Design the shell of the robot's forearm. A metal spar inside carries the load; the shell gives the shape and keeps fingers out.

From the elbow axis, measuring downward:

- The upper arm ends in a round knuckle, 51 mm radius and 74 mm wide. Above it the arm is 86 mm deep. The elbow bends forward from 0 to 90 degrees. Pivot parts on the axis should be hidden from the sides.
- The spar is 10 mm thick. At 182 mm it has shoulders from 32 mm in front to 35 mm behind, with M3 threads at 27 in front and 29.5 behind. Below them it is 46 mm deep, from 22 in front to 24 behind. The shell slides on from below.
- The hand, 86 mm square, begins at 188 mm.
- A flat plug, 8 x 2.6 mm, passes at 13 mm to the robot's right on both arms, 6.6 in front.

Gaps at the elbow stay under 5 mm. Sun, rain, children. 24 a year.

The shell carries nothing but knocks, and 24 a year won't pay for a mould. It is printed in ASA, which stands sunlight, then filled and painted.

The sleeve is 82 x 78 mm with 3 mm walls. At the wrist a 92 x 90 x 6 mm flange covers the joint to the hand. It has a slot for the spar, two screw holes that pull it up against the spar's shoulders, and a 10 mm hole for the plug.

At the elbow two dished discs of 50 mm radius stand outside the knuckle, 92 mm over both, and hide the pivot. The side walls clear the knuckle by 1 mm.

The front wall stops 44.5 mm below the axis, or it would hit the upper arm at full bend. That would leave 6 mm to the knuckle, so a lip inside the edge narrows it to about 4. The lip still passes the spar's shoulder by 0.5 mm.

It prints standing on the flange, without supports.

With the elbow half bent, the 4 mm gap at the lip opens upward and takes in rain. Without drains, that water could leave only through the slot and the plug's hole, into the hand and over the plug. So two drains, 4 mm square, go through the back wall, 25 mm to each side of the middle. The flange's top is their floor, and at half bend they lie at the shell's lowest edge. Their roofs are short enough to print without support; filler and paint must leave them open.

At assembly the slot and the plug's hole are closed with neutral-curing silicone round the spar and the lead. It goes in from below, before the hand is fitted, and is wiped flush so that the hand seats. It must be cut out again before the shell can come off.

CAD program (FreeCAD, mm):

```python
"""Forearm. Square sleeve with the elbow's two discs and the wrist flange; about the elbow, running down -z."""

import FreeCAD as App
import Part
from FreeCAD import Vector

CLEAR = {2: 2.4, 3: 3.4, 4: 4.5, 5: 5.5, 6: 6.6, 8: 9, 10: 11}  # clearance holes
WALL = 3
POD_EDGE = 7
UPPER = (82, 86)
UPPER_EDGE = 6
KNUCKLE_R = 51
FORE_LIP = 3.5
DISC_R, DISC_W, FORE, WRIST, WRIST_L, WRIST_T = 50, 92, (82, 78), (92, 90), 188, 6
FORE_SPAR_T = 10
TONGUE = (-22, 24)
WRIST_SCREWS_Y = (-27, 29.5)
WRIST_WIRE = (-13, -6.6)
DRAIN, DRAIN_X = 4, 25  # square holes in the back wall, to each side of the middle


def box(size, center):
    """Box about its center."""
    return Part.makeBox(*size, Vector(*center) - Vector(*size) / 2)


def rounded_box(width, depth, height, radius):
    """Box with rounded upright edges, standing on the wrist's end of the z axis."""
    b = Part.makeBox(width, depth, height, Vector(-width / 2, -depth / 2, -WRIST_L))
    upright = [e for e in b.Edges if abs(e.Vertexes[0].Z - e.Vertexes[1].Z) > height / 2]
    return b.makeFillet(radius, upright)


side, rise, front, brim = FORE[0] / 2 - WALL, (DISC_W - FORE[0]) / 2, WALL - FORE[1] / 2, UPPER[1] / 2 + 1.5

length = WRIST_L - WRIST_T
arm = rounded_box(FORE[0], FORE[1], length, UPPER_EDGE)
arm = arm.cut(rounded_box(FORE[0] - 2 * WALL, FORE[1] - 2 * WALL, length, UPPER_EDGE - WALL))
arm.translate(Vector(0, 0, WRIST_T))
arm = arm.cut(Part.makeCylinder(KNUCKLE_R + 1.5, 2 * side, Vector(-side, 0, 0), Vector(1, 0, 0)))
# clears the upper arm at full bend
arm = arm.cut(box((DISC_W, 28, 2 * brim), (0, -FORE[1] / 2, 0)))

# a lip leaves less than 5 to the knuckle
lip_points = [
    Vector(-side, y, z)
    for y, z in (
        (front, -brim),
        (front, -brim - 2 * FORE_LIP),
        (front + FORE_LIP, -brim - FORE_LIP / 2),
        (front + FORE_LIP, -brim),
    )
]
lip = Part.Face(Part.makePolygon(lip_points + lip_points[:1])).extrude(Vector(2 * side, 0, 0))
arm = arm.fuse(lip).removeSplitter()

for s in (1, -1):
    out = Vector(s, 0, 0)
    rim = Part.makeCylinder(DISC_R, WALL, out * side, out)
    dish = Part.makeCone(DISC_R, DISC_R - rise, rise, out * (FORE[0] / 2), out)
    hollow = Part.makeCone(DISC_R - 6, DISC_R - 6 - rise, rise, out * side, out)
    arm = arm.fuse(rim.fuse(dish).cut(hollow)).removeSplitter()

# drains for the rain that runs in at the lip; the flange is their floor
for x in (DRAIN_X, -DRAIN_X):
    arm = arm.cut(box((DRAIN_X, 4 * WALL, 2 * DRAIN), (x, FORE[1] / 2, WRIST_T - WRIST_L)) if False else
                  box((DRAIN, 4 * WALL, 2 * DRAIN), (x, FORE[1] / 2, WRIST_T - WRIST_L)))

flange = rounded_box(WRIST[0], WRIST[1], WRIST_T, POD_EDGE)
flange = flange.makeChamfer(2.5, [e for e in flange.Edges if e.CenterOfMass.z < -WRIST_L + 0.01])
arm = arm.fuse(flange).removeSplitter()

# under the hand; slot and plug's hole are closed with silicone at assembly
openings = [
    box(
        (FORE_SPAR_T + 0.6, TONGUE[1] - TONGUE[0] + 0.6, WRIST_T),
        (0, sum(TONGUE) / 2, -WRIST_L + WRIST_T / 2),
    )
]
for y in WRIST_SCREWS_Y:
    openings.append(Part.makeCylinder(CLEAR[3] / 2, WRIST_T, Vector(0, y, -WRIST_L)))
openings.append(Part.makeCylinder(5, WRIST_T, Vector(*WRIST_WIRE, -WRIST_L)))
arm = arm.cut(openings)

result = arm.removeSplitter()
Part.show(result)
```
